The last air actuator on each digit of a rehabilitation glove. Under pressure it curls the fingertip; under vacuum it straightens it.
- Datum: the clamp ring on its open end, x along the finger, z up. The cloth lies 13 mm below.
- Open end: a rigid spigot, 11 mm across with an 11.4 mm barb, reaching 2.7 mm in. The clamp ring is 0.8 mm wide; a collar stands 2.1 mm behind its middle.
- Far end: an eye of 6.1 mm in a 2 mm plate, its near face at x 24.5, z -15.9, facing 64° downward. The end must be airtight, and fitted and removed by hand.
- The end joint, at x 5, z -13.3, is then bent by 40°. It moves from straight to 50°, on the thumb to 60°, on the little finger to 80°.
- 120 kPa and -60 kPa. At least 0.06 N m at the joint; 263,000 cycles.
- 100,000 a year.

Ring and eye face 64° apart, so the bellows is moulded as a 64° arc, 30 mm long, and meets both squarely at rest.

Ten folds, 17 mm across and 12 at the roots, push with about 18.8 N. On 8.4 mm of lever that is 0.16 N m at rest, well over the need. The lever changes as the joint turns. At 80°, on the little finger, only 3.1 mm is left between the joint and the straight line from ring to eye, and 18.8 N on that gives 0.058 N m, just under the need. The stretched folds take from this and the bellows' arch adds to it, so the need isn't shown to be met there, and the torque at full bend is still to be measured. Bending on from 40° to 80° stretches the middle line, taken as an arc, from 30 to 37.7 mm, 0.8 mm a fold. Straightening shortens it to 21.1 mm and closes each fold by 0.9 mm there, where 1.26 mm lies between crests. On the hollow side it is only about 0.5 mm, but there the opening curve gives back 0.07 x 7.75 = 0.54 mm. That leaves about 0.1 mm on average, so crests near the eye, where the curve opens least, may touch when the finger is straight.

The material is soft TPU, injection moulded on a steel core that keeps the wall at an even 0.6 mm. Air strips it off, stretching the roots by 46%.

The cuff's 10.8 mm bore stretches over the spigot, and a small bead behind the ring keeps the ring in place. The far end is a closed button: a 6 mm stem and a 7.6 mm head, hollow so that they squeeze through the eye. Fatigue of the roots is still to be tested.

CAD program (FreeCAD, mm):

```python
"""Tip bellows. The origin lies halfway along the curved middle line, at x 14.2, z -4.1 from the clamp ring; x follows that line there, 32° downward."""

import math
import FreeCAD as App
import Part
from FreeCAD import Vector

FOLD_D, CREST_RADIUS, ROOT_RADIUS, BELLOWS_WALL = 17, 0.75, 0.2, 0.6
CUFF_D, CUFF_LENGTH, LAND, BEAD_AT, BEAD_HEIGHT, BEAD_HALF = 12, 2, 1.2, 1.3, 0.3, 0.6  # from its ring, a cuff reaches by LAND toward the folds
TIP_LENGTH, TIP_ARC, TIP_FOLDS = 30, 64, 10
SHOULDER, TIP_SEAT, TIP_STEM_D, TIP_HEAD_D, TIP_HEAD, TIP_CORE = 0.9, 2, 6, 7.6, 3, 3.6  # closed end that is buttoned into the eye


def sin(degrees):
    return math.sin(math.radians(degrees))


def cos(degrees):
    return math.cos(math.radians(degrees))


def shift(x, z=0):
    return App.Placement(Vector(x, 0, z), App.Rotation())


def turn_y(angle):
    return App.Placement(Vector(0, 0, 0), App.Rotation(Vector(0, 1, 0), angle))


def arch(length, angle):
    """From one end of a bellows' curved middle line to the other."""
    radius = length / math.radians(angle)
    return shift(0, -radius) * turn_y(angle) * shift(0, radius)


def along_bellows(distance):
    """The middle line, from the first ring: one arc between two straight ends."""
    bent = min(max(distance, 0), TIP_LENGTH)
    start = arch(bent, TIP_ARC * bent / TIP_LENGTH) if bent else App.Placement()
    return start * shift(distance - bent)


def bellows_origin():
    return along_bellows(TIP_LENGTH / 2)


def cuff_profile(ring, side, wall, reach):
    """From a ring outward: on the outside a bead, and the end."""
    radius = CUFF_D / 2 - wall
    bead = [] if wall else [(ring + side * BEAD_AT, [(-BEAD_HALF, radius), (0, radius + BEAD_HEIGHT), (BEAD_HALF, radius)])]
    return bead + [(ring + side * reach, [(0, radius)])]


def button_profile(end, wall):
    """The tip bellows' closed end: a shoulder, and a cored stem with a head."""
    head = SHOULDER + TIP_SEAT + 0.1
    cuff, stem, crown, core = (d / 2 for d in (CUFF_D, TIP_STEM_D, TIP_HEAD_D, TIP_CORE))
    outside = (SHOULDER - 0.5, cuff), (SHOULDER - 0.05, cuff - 0.5), (SHOULDER, stem), (head, stem), (head + 0.1, crown), (head + TIP_HEAD / 3, crown), (head + TIP_HEAD, stem - 0.6)
    inside = (SHOULDER - 1.3, cuff - wall), (SHOULDER - 1, core), (head + TIP_HEAD - 1.2, core - 0.3)
    return [(end, [corner]) for corner in (inside if wall else outside)]


def fold_profile(length, folds, wall):
    """Round crests and roots."""
    pitch = (length - 2 * LAND) / folds
    high, low = FOLD_D / 2 - CREST_RADIUS, CUFF_D / 2 + ROOT_RADIUS
    crest, root = CREST_RADIUS - wall, ROOT_RADIUS + wall
    flank = math.degrees(math.atan2(high - low, pitch / 2) + math.asin((crest + root) / math.hypot(high - low, pitch / 2)))
    turns = [share * flank for share in (-1, -0.5, 0, 0.5, 1)]
    peak = [(crest * sin(turn), high + crest * cos(turn)) for turn in turns]
    valley = [(root * sin(turn), low - root * cos(turn)) for turn in turns]
    return [(LAND + k * pitch / 2, points) for k, points in enumerate([valley[2:], *[peak, valley] * (folds - 1), peak, valley[:3]])]


def make_hoop(placement, radius):
    circle = Part.Circle(Vector(0, 0, 0), Vector(0, 0, 1), radius)
    circle.transform(placement.toMatrix())
    return Part.Wire(circle.toShape())


def bellows_skin(reach, wall=0):
    """Its outside, with a cuff that runs on to reach; with a wall, its core."""
    origin = bellows_origin().inverse()
    profile = cuff_profile(0, -1, wall, reach)[::-1] + fold_profile(TIP_LENGTH, TIP_FOLDS, wall) + button_profile(TIP_LENGTH, wall)
    hoops = [[make_hoop(origin * along_bellows(place) * shift(ahead) * turn_y(90), radius) for ahead, radius in points]
             for place, points in profile]
    zones = [rounded for rounded in hoops if len(rounded) > 1] + [[before[-1], after[0]] for before, after in zip(hoops, hoops[1:])]
    faces = [Part.Face(hoops[0][0]), Part.Face(hoops[-1][-1])]
    for zone in zones:
        faces += Part.makeLoft(zone, False, len(zone) == 2, False, 8).Faces
    skin = Part.makeCompound(faces)
    skin.sewShape()
    return Part.makeSolid(skin)


outside, hollow = bellows_skin(CUFF_LENGTH), bellows_skin(CUFF_LENGTH + 1, BELLOWS_WALL)

result = outside.cut(hollow)
Part.show(result)
```
